Each folding arm of a small quadcopter must click into place when open and when folded. This spring part sits in the body beside the arm's round root and does that.

Datum: the hinge's axis, and the height of the arm's underside (mm).

- Arm root: radius 6.5, with two 90° V-notches, 0.5 deep, from height 5.3 upward.
- Body slot: 18.0 wide and 1.05 thick, its far wall 8.9 from the axis, its floor at height 0. Two ribs, 15.8 apart, back the part.
- Room above ends at height 10.5.
- An O-ring, 5.5 x 1.2, lies under the arm round the hinge's post, squeezed to 0.9, and brakes the arm.
- Five wires, up to 0.8 thick, cross under the part between the ribs, below height 5.
- It is pushed in from above, after arm and wires.
- It must hold against 11 mN m from the motor with all play taken up: 0.05 in the hinge, 0.06 from its draft, 0.04 in the slot.
- 240,000 a year.

The part is a leaf spring with a tooth, moulded flat in acetal, which stands repeated bending and slides well on the arm.

The leaf is 0.9 thick, and its working strip is 5.0 high over the 15.8 span. With a modulus of 2,800 MPa that gives 48 x 2,800 x 0.304 / 15.8³ = 10 N/mm. The tooth is long enough to leave the leaf bent by 0.25 in a notch after all 0.15 of play. So 2.5 N presses on a 45° flank about 6 mm from the axis: 15 mN m before friction, against 11. That is a new leaf. Acetal that stays bent slackens to about half within weeks, which leaves 7.5 mN m, short of 11. Friction of 0.2 on the flank brings it to 7.5 x 1.2 / 0.8 = 11, with nothing to spare, so the hold then rests on the O-ring's drag of about 50, of which half would do.

Two legs stand on the slot's floor and leave an arch 5.2 high for the wires. The tooth's lower end is a ramp, so the leaf bends back by itself as it is pushed down past the root. The tooth leans with the notch's draft, to bear over its whole height.

The model, in CadQuery:

```python
"""Detent. A leaf of 10 N/mm between two ribs of the body; its tooth clicks into the arm's root. It goes in after the arm, astride the wires, on the tooth's ramp.
When new it holds 24 mN m without moving and lets go near 60, stressed to 44 MPa; the O-ring under the arm adds about 50 to each.
The leaf's face toward the arm is at y = 0, and the hinge's axis at y = 8"""

import math
import cadquery as cq

POST = 5.5
JOURNAL = 5.6
JOURNAL_DRAFT = 0.06  # on the radius, from the waist to each end
LEAF_Y, LEAF_T, LEAF_HALF, LEAF_SPAN, LEAF_Z = 8.0, 0.9, 8.95, 7.9, (5.2, 10.2)  # detent leaf, from the hinge's axis
CLICK, PRELOAD = 0.5, 0.25  # depth of the detent's notches, and how far the leaf is still bent in them when all play is taken up
LEAF_PLAY = 0.04  # mean room behind the leaf in its drafted slot
BEAM = 6.5


def tan(degrees):
    return math.tan(math.radians(degrees))


NOTCH_APEX, NOTCH_Z = BEAM - CLICK - 0.2, LEAF_Z[0] + 0.1  # where the flanks of an arm's notch would meet, at its floor


def tooth_section(z, back=0.0):
    """The tooth leans with the notch's draft, and reaches into it by the preload and all the play of journal and slot."""
    apex = NOTCH_APEX - (z - NOTCH_Z) * tan(0.55) * math.sqrt(2)
    tip = LEAF_Y - apex + PRELOAD + (JOURNAL - POST) / 2 + JOURNAL_DRAFT + LEAF_PLAY - back
    r = 0.35
    reach = r / math.sqrt(2)  # the flanks stand at 45 degrees
    return (
        cq.Workplane("XY", origin=(0, 0, z))
        .moveTo(-1.1, -0.3)
        .lineTo(1.1, -0.3)
        .lineTo(1.0, tip - 1.0)
        .lineTo(reach, tip - reach)
        .threePointArc((0, tip - r * (math.sqrt(2) - 1)), (-reach, tip - reach))
        .lineTo(-1.0, tip - 1.0)
        .close()
        .val()
    )


low, high = LEAF_Z
gap = (
    cq.Workplane("XZ")
    .center(0, low / 2)
    .rect(2 * (LEAF_SPAN - 1.2), low)
    .extrude(LEAF_T)
    .edges("|Y and >Z")
    .fillet(1.0)
)
tooth = cq.Solid.makeLoft([tooth_section(low + 0.3, 0.9), tooth_section(low + 1.8), tooth_section(high)], True)
leaf = (
    cq.Workplane("XZ")
    .center(0, high / 2)
    .rect(2 * LEAF_HALF, high)
    .extrude(LEAF_T)
    .edges("|Y and <Z")
    .chamfer(0.4)
    .cut(gap)
    .union(cq.Workplane(obj=tooth))
)

result = leaf
```
